A motor lying along the top of a robot arm needs a removable cover that survives knocks in hire use and carries a cable tray with a small signal lamp. Measured back from the front pair of fixing threads, the motor runs from 190 to 302 mm; it is 132 mm across at its widest, but 124 mm over its front 50 mm, and its axis lies 16 mm below the arm's flat top. Ahead of it nothing stands more than 30 mm high, and beyond the first 42 mm nothing stands above the flat top. The M4 threads are 145 mm apart across the arm, in two pairs 290 mm apart. The tray is 228 mm long and 80 mm wide, with M4 screws on its centreline 10, 74, 110 and 200 mm from its front end. We build 100 a year.

The shape is curved and must take knocks, and 100 a year does not pay for a die, so I sand-cast it in A356 over one core, with a 4.5 mm wall, and paint it black.

Over the motor the hood is an arch of 72.5 mm radius about the motor's own axis. Inside that leaves 68 mm, 2 mm clear of the widest part. Ahead of the motor little height is needed, so the top slopes down at 9 degrees to a low front end. The slope begins 18 mm behind the motor's front face; at that face it leaves 65 mm above the axis, 3 mm clear of the motor's 62 mm there. That slope is flat and carries the tray on four M4 threads tapped through the wall.

The hood is 391 mm long and about 155 mm wide, 159 mm over the screw bosses, and its ends have draft to leave the sand. The rim is ground flat to sit on the arm. Four bosses in the side walls, 23 mm from the rear end and 78 mm from the front end, take M4 screws, with milled seats 13 mm above the rim. Two more M4 threads go through the crown of the arch, 229 and 273 mm behind the front pair of screws; button screws 6 mm long close them.

The part in OpenSCAD (millimetres):

```openscad
// Hood.

$fn = 96;
eps = 0.01;

// Each point and its mirror image across the first axis.
function both(points) = [for (p = points, side = [1, -1]) [p[0], p[1] * side]];

// The distance between the two pulleys of a belt.
function centres(pitch, length, small, large) =
    let (free = length - pitch * (small + large) / 2,
         step = pitch * (large - small) / PI)
    (free + sqrt(free^2 - 2 * step^2)) / 4;

FOREARM_OFFSET = 75;
DRAFT = 1.1;
M = 4;
CLEAR = 4.5;  // ISO 273
HEAD = 7;  // ISO 4762
ROLL_BELT = centres(pitch = 5, length = 320, small = 30, large = 36);
ARM_TOP = 168;
HOOD_ENDS = [-313, 78];
HOOD_ARCH = 72.5;
HOOD_WALL = 4.5;
HOOD_SCREWS = both([[-290, 72.5], [0, 72.5]]);
HOOD_BOSS = 14;
HOOD_SLOPE = 9;
HOOD_FRONT = [75, 12];
HOOD_SEAM = -178;
HOOD_TOP_SCREWS = [[-229, 0], [-273, 0]];
HOOD_MOTOR = FOREARM_OFFSET + ROLL_BELT - ARM_TOP;
TRAY_SCREWS = [[-110, 0], [-200, 0]];
BOX_AT = -42;
BOX_SCREWS = [[-32, 0], [32, 0]];

// The circles [x, y, r] that round the corners of a rectangle.
function oblong(x0, x1, y0, y1, r) =
    [for (x = [x0 + r, x1 - r], y = [y0 + r, y1 - r]) [x, y, r]];

module hood_top() {
    translate([HOOD_FRONT[0], 0, HOOD_FRONT[1]])
        rotate([0, HOOD_SLOPE, 0])
            children();
}

// A cast body round circles [x, y, r], between z0 and z1, that tapers away from the level widest.
module drafted(circles, z0, z1, widest, grow = 0, draft = DRAFT) {
    hull()
        for (c = circles)
            translate([c[0], c[1], z0])
                cylinder(h = z1 - z0,
                         r1 = c[2] + grow - abs(z0 - widest) * tan(draft),
                         r2 = c[2] + grow - abs(z1 - widest) * tan(draft));
}

module bosses(points, r, z0, z1, widest) {
    for (p = points)
        drafted([[p[0], p[1], r]], z0, z1, widest);
}

// Holes from z = 0 down, open at the top.
module sink(points, d, depth) {
    for (p = points)
        translate([p[0], p[1], -depth])
            cylinder(d = d, h = depth + eps);
}

// Clearance holes for cap screws, whose heads bear at sunk below the face.
module counterbored(points, depth, sunk) {
    sink(points, CLEAR, depth + eps);
    sink(points, HEAD + 1, sunk);
}

module hood_profile(inset) {
    hull() {
        for (side = [-1, 1], p = [[66, -70], [61, 12]])
            translate([side * p[0], p[1]])
                circle(r = 16 - inset);
        translate([0, HOOD_MOTOR])
            circle(r = HOOD_ARCH - inset, $fn = 360);
    }
}

// Built on its seat, z up. It arches over the motor and slopes down to the front end, at +x.
module hood_shape(inset, z0 = 0) {
    intersection() {
        rotate([90, 0, 90])
            linear_extrude(height = 800, center = true)
                hood_profile(inset);
        drafted(oblong(HOOD_ENDS[0], HOOD_ENDS[1], -100, 100, 10), z0, 70, z0, -inset, draft = 1.5);
        hood_top()
            translate([-500, -200, -200 - inset])
                cube([600, 400, 200]);
    }
}

module hood_body() {
    intersection() {
        hood_shape(-1);
        drafted(oblong(HOOD_SEAM - 2.5, HOOD_SEAM + 2.5, -100, 100, 2), 0, 70, 0);
    }
    hood_shape(0);
    bosses(HOOD_SCREWS, 7, 0, HOOD_BOSS + 7, 0);
}

module hood_core() {
    difference() {
        hood_shape(HOOD_WALL, -eps);
        bosses(HOOD_SCREWS, 6.9, -1, HOOD_BOSS + 6, HOOD_BOSS + 6);
    }
}

difference() {
    hood_body();
    hood_core();
    translate([0, 0, HOOD_BOSS + 16])
        counterbored(HOOD_SCREWS, HOOD_BOSS + 16, 17);
    hood_top() {
        sink(TRAY_SCREWS, M, HOOD_WALL + eps);
        translate([BOX_AT, 0, 0])
            sink(BOX_SCREWS, M, HOOD_WALL + eps);
    }
    translate([0, 0, HOOD_MOTOR + HOOD_ARCH])
        sink(HOOD_TOP_SCREWS, M, HOOD_WALL + 0.5);
}
```
